We need the foot of a small robot arm, between its mount and its first turning joint. Datum: the mounting face, z up, cable side at 0°.

The mount has four M8 threads on a 132 mm circle, first at 45°, and two 4 mm pins on 128 mm at 25° and 195°. From above comes the joint's spigot, 99.97 mm across, from z 22 to a 110 mm shoulder at z 34. It has 24 radial M3 threads at z 28.4, first at 7.5°, and a 2.1 mm dowel hole at radius 52.5, 0°. A skirt of 110.6 mm bore turns above z 31.5, over a 6 mm rubber band. An M12 x 1 panel plug with 12 mm of thread faces outward; its wrench needs 25 mm. Its shell brings the cable's earth and screen to the foot, through a bare thread. A clip with an M3 screw holds the wires inside.

Tilting and turning moments reach 204 N m. Stay within 170 mm across. IP54; 1,000 a year.

Tilting sets the width. On a 150 mm rim the farthest M8 screw sits 75 + 66 = 141 mm from the tipping edge when the arm leans over the opposite one. Even alone it would take 204 / 0.141 = 1.4 kN, little for an M8. Their heads lie in open pockets 15 mm wide, on seats 9 mm thick.

The body is round, so it is turned from a slice of 6061 bar, then milled, drilled and anodised. The plug's thread is masked or cut afterwards: anodising insulates, and the earth passes there. A neck of 100 mm bore and 110 mm outside rises from z 25 to z 34 and takes the spigot. Its 24 countersunk holes lie under the band.

The plug sits in a bay 28 mm wide, open to the outside and below, which gives the wrench its room while the foot is off its mount. The plug must go in first: its axis lies 11 mm above the mounting face, and the wrench reaches 12.5 mm from it. The wall there is 13 mm thick and holds all 12 mm of thread. A 4.5 mm floor closes the bottom and takes the clip's screw. The two pin holes are 170° apart, so the foot fits one way only.

The model, in CadQuery:

```python
"""Foot."""

import math
import cadquery as cq

SHOULDER_HEIGHT = 96
LEAD_IN = 0.5
LIP = 3  # the next housing's skirt laps the neck and ends short of the band
CLEARANCE = {2.5: 2.9, 3: 3.4, 4: 4.5, 6: 6.6, 8: 9}
SUNK_HEAD = {2.5: (4.7, 1.5, 5.6), 3: (5.5, 1.65, 6.6)}  # ISO 14581: across, high, and its countersink
DOWEL = 2
DOWEL_IN = 4
FOOT_D = 150
FOOT_RIM = 12
FOOT_BOLTS = 132
FOOT_SEAT = 9
FOOT_POCKET = 15
FOOT_PIN, FOOT_PIN_CIRCLE, FOOT_PIN_ANGLES = 4, 128, (25, 195)  # the foot fits one way only
FOOT_FLOOR = 4.5
INLET_HEIGHT = 11
INLET_FACE = 63
INLET_BAY = 28
BAY_CORNER = 5
CLIP_SCREW_AT = 29
CLIP_ANGLE = 80


def sin(angle):
    return math.sin(math.radians(angle))


def cos(angle):
    return math.cos(math.radians(angle))


class Seam:
    """A neck that takes the next piece's spigot, with a ring of countersunk screws under a band or cover"""

    def __init__(self, d, neck, bore, screw, count, band):
        self.d, self.neck, self.bore = d, neck, bore
        self.screw, self.count = screw, count
        self.length = band + LIP
        self.sink = SUNK_HEAD[screw][2]
        self.dowel_at = (neck + bore) / 4


SHOULDER_SEAM = Seam(d=118, neck=110, bore=100, screw=3, count=24, band=6)
LARGE_OUT = 71


def polar(radius, angle):
    return radius * cos(angle), radius * sin(angle)


def seam_screws(seam, tool):
    """Copies of a tool around the neck, its x pointing away from the axis."""
    return (
        cq.Workplane("XY")
        .polarArray(seam.neck / 2, 180 / seam.count, 360, seam.count)
        .eachpoint(lambda place: tool.moved(place))
    )


FOOT_SHOULDER = SHOULDER_HEIGHT - LARGE_OUT

rim, waist, bore = FOOT_D / 2, SHOULDER_SEAM.d / 2, SHOULDER_SEAM.bore / 2
outer, end = SHOULDER_SEAM.neck / 2, FOOT_SHOULDER + SHOULDER_SEAM.length
foot = (
    cq.Workplane("XZ")
    .moveTo(rim - 1, FOOT_RIM + 1)
    .radiusArc((waist, FOOT_SHOULDER - 2), 22)
    .lineTo(waist, FOOT_SHOULDER)
    .lineTo(outer, FOOT_SHOULDER)
    .lineTo(outer, end - LEAD_IN)
    .lineTo(outer - LEAD_IN, end)
    .lineTo(bore + LEAD_IN, end)
    .lineTo(bore, end - LEAD_IN)
    .lineTo(bore, FOOT_FLOOR)
    .lineTo(0, FOOT_FLOOR)
    .lineTo(0, 0)
    .lineTo(rim - LEAD_IN, 0)
    .lineTo(rim, LEAD_IN)
    .lineTo(rim, FOOT_RIM)
    .close()
    .revolve(360, (0, 0, 0), (0, 1, 0))
)

# The neck's countersunk screws and its dowel
sink = SHOULDER_SEAM.sink
screw_z = FOOT_SHOULDER + sink / 2 + 0.1
depth = outer - bore + 1
screw_hole = cq.Solid.makeCylinder(
    (SHOULDER_SEAM.screw + 0.2) / 2, depth, cq.Vector(-depth, 0, screw_z), cq.Vector(1, 0, 0)
)
countersink = cq.Solid.makeCone(
    1, sink / 2 + 1, sink / 2, cq.Vector(1 - sink / 2, 0, screw_z), cq.Vector(1, 0, 0)
)
dowel = (
    cq.Workplane("XY", origin=(SHOULDER_SEAM.dowel_at, 0, end))
    .circle(DOWEL / 2)
    .extrude(-(DOWEL_IN + 1))
)
foot = (
    foot.cut(seam_screws(SHOULDER_SEAM, screw_hole))
    .cut(dowel)
    .cut(seam_screws(SHOULDER_SEAM, countersink))
)

pockets = (
    cq.Workplane("XY", origin=(0, 0, FOOT_SEAT))
    .polarArray(rim, 45, 360, 4)
    .slot2D(FOOT_D - FOOT_BOLTS + FOOT_POCKET, FOOT_POCKET)
    .extrude(FOOT_SHOULDER)
)
foot_bolts = (
    cq.Workplane("XY")
    .polarArray(FOOT_BOLTS / 2, 45, 360, 4)
    .circle(CLEARANCE[8] / 2)
    .extrude(FOOT_SEAT)
)
foot_pins = (
    cq.Workplane("XY")
    .pushPoints([polar(FOOT_PIN_CIRCLE / 2, angle) for angle in FOOT_PIN_ANGLES])
    .circle((FOOT_PIN + 0.05) / 2)
    .extrude(FOOT_SHOULDER)
)
foot = foot.cut(pockets).cut(foot_bolts).cut(foot_pins)

# an open bay for the socket wrench and the plug's nut
bay = (
    cq.Workplane("XY")
    .center(INLET_FACE + INLET_BAY / 2, 0)
    .rect(INLET_BAY, INLET_BAY)
    .extrude(FOOT_SHOULDER)
    .edges("|Z")
    .fillet(BAY_CORNER)
)
clip = (
    cq.Workplane("XY")
    .pushPoints([polar(CLIP_SCREW_AT, CLIP_ANGLE)])
    .circle(3 / 2)
    .extrude(FOOT_FLOOR)
)
# M12 x 1 for the arm's socket
inlet = (
    cq.Workplane("YZ", origin=(INLET_FACE, 0, INLET_HEIGHT))
    .circle(12 / 2)
    .extrude(-(INLET_FACE - bore + 2))
)
foot = foot.cut(bay).cut(clip).cut(inlet)

result = foot
```
